A wheel hub turns on a fixed axle. This sleeve joins its bearings to the gear ring at the outboard end. Depths are in mm inward from the gear ring's seating face.

- Gear ring: a 99.9 mm spigot enters 23 deep, and an O-ring in its groove at 6.8–9.5 seals against the sleeve; six M4 screws on a 109 mm circle, from outboard.
- Two bearings, 100 mm outside and 10 wide, at 32.5–42.5 and 54.5–64.5. Their outer rings turn with the sleeve and must not creep, from cold up to 80 °C.
- Shaft seal, 100 mm outside, at 64.5–73.5.
- A fixed collar, 99 mm across, reaches in to 74.5; the fixed flange behind it begins at 77.5.
- The wheel rim leaves 129 mm around the sleeve.
- Load: up to 6.5 kN on the outboard bearing, when the wheel strikes a kerb. Drive torque does not pass through.
- Mud and spray; 600 a year.

The bearing fit decides the material. The outer rings turn under a load that stands still, so they are pressed in with 0.03 mm of interference. From 20 to 80 °C an aluminium bore of 100 mm would grow about 0.07 mm more than the steel rings and let them creep. S355 grows with them. It is turned, then zinc plated outside the fits.

The bore is 99.97 mm from both ends, and a 96 mm land between the bearings stops each at its depth. The same bore takes the seal, guides the gear ring's spigot and seals on its O-ring, which a 1 mm chamfer leads in.

The sleeve is 76.5 mm long. Its mouth passes over the fixed collar with about 0.5 mm all round and stops 1 mm short of the flange: a narrow path that slows mud before it meets the seal.

Outside it is 107 mm, leaving a 3.5 mm wall, and grows to 120 mm only over the last 15 mm, where six M4 threads go 13 mm deep.

The model, in build123d:

```python
"""Hub shell. z runs outboard along the axle; the gear ring's seating face is at z = 99.5, so a depth of d lies at z = 99.5 - d."""

from math import cos, dist, radians, sin
from build123d import *

LEAD_IN = 0.5
TIGHT = 0.03
MAIN_OD = 100
MAIN_W = 10
MAIN_Z = (35, 57)
SHELL_Z, SHELL_D, SHELL_WAIST, SHELL_SHOULDER = (23, 99.5), 120, 107, 96
HUB_PCD = 109
HUB_SCREWS = 6


def polar(radius, angle):
    return radius * cos(radians(angle)), radius * sin(radians(angle))


def outline(points, plane=Plane.XY):
    """A polygon; a third number rounds that corner."""
    area = sum(a[0] * b[1] - a[1] * b[0] for a, b in zip(points, [*points[1:], points[0]]))
    with BuildSketch(plane) as sketch:
        Polygon(*[p[:2] for p in points[:: 1 if area > 0 else -1]], align=None)
        for x, y, radius in (p for p in points if len(p) > 2):
            fillet(sketch.vertices().sort_by_distance((x, y, 0))[0], radius)
    return sketch.sketch


def chamfered(points):
    """A closed row of points; a third number breaks that corner."""
    out = []
    for before, p, after in zip([points[-1], *points], points, [*points[1:], points[0]]):
        out += [tuple(a + (b - a) * p[2] / dist(p[:2], q[:2]) for a, b in zip(p[:2], q[:2])) for q in (before, after)] if len(p) > 2 else [p]
    return out


def section(points):
    """The half section of a turned piece, from (diameter, z, chamfer)."""
    return outline(chamfered([(p[0] / 2, *p[1:]) for p in points]), Plane.XZ)


def discs(d, points, plane=Plane.XY):
    with BuildSketch(plane) as holes:
        with Locations(*points):
            Circle(d / 2)
    return holes.sketch


def circle_of(pcd, count, start=0):
    return [polar(pcd / 2, start + 360 * k / count) for k in range(count)]


HUB_POINTS = circle_of(HUB_PCD, HUB_SCREWS)
SHELL_BORE = MAIN_OD - TIGHT
SHELL_DEEP, SHELL_COLLAR = 13, 15
SHELL_OUT = [(SHELL_WAIST, SHELL_Z[0], LEAD_IN), (SHELL_WAIST, SHELL_Z[1] - SHELL_COLLAR - 4), (SHELL_D, SHELL_Z[1] - SHELL_COLLAR), (SHELL_D, SHELL_Z[1], LEAD_IN)]
SHELL_IN = [(SHELL_BORE, SHELL_Z[1], 1), (SHELL_BORE, MAIN_Z[1]), (SHELL_SHOULDER, MAIN_Z[1]), (SHELL_SHOULDER, MAIN_Z[0] + MAIN_W), (SHELL_BORE, MAIN_Z[0] + MAIN_W), (SHELL_BORE, SHELL_Z[0], LEAD_IN)]

with BuildPart() as shell:
    revolve(section(SHELL_OUT + SHELL_IN), Axis.Z)
    extrude(discs(4, HUB_POINTS, Plane.XY.offset(SHELL_Z[1])), -SHELL_DEEP, mode=Mode.SUBTRACT)

result = shell.part
```
